A dancing robot needs a simple hand: no grip, but a shape that reads as one and a place to tie a 20 g prop.

Datum: the centre of the forearm bracket's flat end face; z up the arm, x outward from the body, y fore and aft. Millimetres.

- The end face is 20 wide in x and has four M3 clearance holes at x and y ±4.95. Nuts, 5.5 across flats, go on from below.
- The elbow axis runs along y, 22 above the face. It stalls at 1.27 N·m, and the hand may be jammed against a table when it does.
- The tip should lie within 5 of the arm's centre line, so that a prop hangs straight.
- The same part must serve left and right.
- 1,000 a year, used indoors.

One bent strip can be both wrist and hand. I cut it by laser from 1.5 mm 5052-H32 and bend it twice.

The wrist plate bolts under the arm, and the blade turns down with its outer face at x 11.5. There the inside of the bend starts 0.4 mm beyond the nuts' corners. After 27.5 mm the blade bends inward by 23°, which brings the tip back to 2.2 mm from the centre line. It looks like a relaxed hand, and it is symmetrical fore and aft, so turning it round serves the other arm.

Jammed at the tip, 82 mm from the elbow, the hand sees 1270 / 82 = 15.5 N. Over 60 mm that bends the wrist plate by 930 N·mm. Its bolt row has 25.6 mm of width left, which gives about 97 MPa, half of yield.

The blade is 32 mm wide and tapers to 23. Two triangular windows take a cord for the prop. The bolt holes beside the bend are drilled last.

CAD program (CadQuery, mm):

```python
"""Hand."""

import math
import cadquery as cq

SHEET = 1.5
M3_CLEAR = 3.2
RING = 7
STRIP = 20
BOLT = RING * math.sqrt(0.5)  # the bolts stand at 45 degrees on a circle of radius RING
BOLT_HOLES = [(a * BOLT, b * BOLT) for a in (1, -1) for b in (1, -1)]
CRADLE_WINDOW = 8
HAND_W, HAND_TIP_W, HAND_OUT, HAND_DROP, HAND_TIP, HAND_ANGLE = 32, 23, 11.5, 27.5, 35, 23
HAND_POINT = (HAND_OUT - HAND_TIP * math.sin(math.radians(HAND_ANGLE)), 0, -HAND_DROP - HAND_TIP * math.cos(math.radians(HAND_ANGLE)))
HAND_WINDOWS = ((9, 23, 15), (22, 6.5, 16))  # apex, base, width: from the bracket's end face, and from the blade's own bend

sin, cos = math.sin(math.radians(HAND_ANGLE)), math.cos(math.radians(HAND_ANGLE))
palm = cq.Plane((HAND_OUT, 0, 0), (0, -1, 0), (1, 0, 0))  # y runs down the blade
finger = cq.Plane((HAND_OUT, 0, -HAND_DROP), (0, -1, 0), (cos, 0, -sin))

# both bends have the radius SHEET inside and 2 * SHEET outside, about centres at bend_x
bend_x = HAND_OUT - 2 * SHEET
bend_z = -HAND_DROP + 2 * SHEET * math.tan(math.radians(HAND_ANGLE / 2))

hand = (
    cq.Workplane("XZ")
    .moveTo(HAND_POINT[0], HAND_POINT[2])
    .lineTo(bend_x + 2 * SHEET * cos, bend_z - 2 * SHEET * sin)
    .tangentArcPoint((HAND_OUT, bend_z), relative=False)
    .lineTo(HAND_OUT, -2 * SHEET)
    .tangentArcPoint((bend_x, 0), relative=False)
    .lineTo(-STRIP / 2, 0)
    .lineTo(-STRIP / 2, -SHEET)
    .lineTo(bend_x, -SHEET)
    .tangentArcPoint((HAND_OUT - SHEET, -2 * SHEET), relative=False)
    .lineTo(HAND_OUT - SHEET, bend_z)
    .tangentArcPoint((bend_x + SHEET * cos, bend_z - SHEET * sin), relative=False)
    .lineTo(HAND_POINT[0] - SHEET * cos, HAND_POINT[2] + SHEET * sin)
    .close()
    .extrude(HAND_W / 2, both=True)
)

for s in (1, -1):
    taper = [(s * HAND_W / 2, 2), (s * HAND_W / 2, HAND_TIP), (s * HAND_TIP_W / 2, HAND_TIP)]
    hand = hand.cut(cq.Workplane(finger).polyline(taper).close().extrude(-SHEET))

hand = hand.faces("<Z").edges("not |Y").fillet(1)
hand = hand.faces("<X").edges("|Z").fillet(2)

for plane, (apex, base, width) in zip((palm, finger), HAND_WINDOWS):
    window = (
        cq.Sketch()
        .polygon([(0, apex), (width / 2, base), (-width / 2, base), (0, apex)])
        .vertices()
        .fillet(0.5)
    )
    hand = hand.cut(cq.Workplane(plane).placeSketch(window).extrude(-SHEET))

hand = hand.cut(
    cq.Workplane("XY")
    .circle(CRADLE_WINDOW / 2)
    .pushPoints(BOLT_HOLES)
    .circle(M3_CLEAR / 2)
    .extrude(-SHEET)
)

result = hand
```
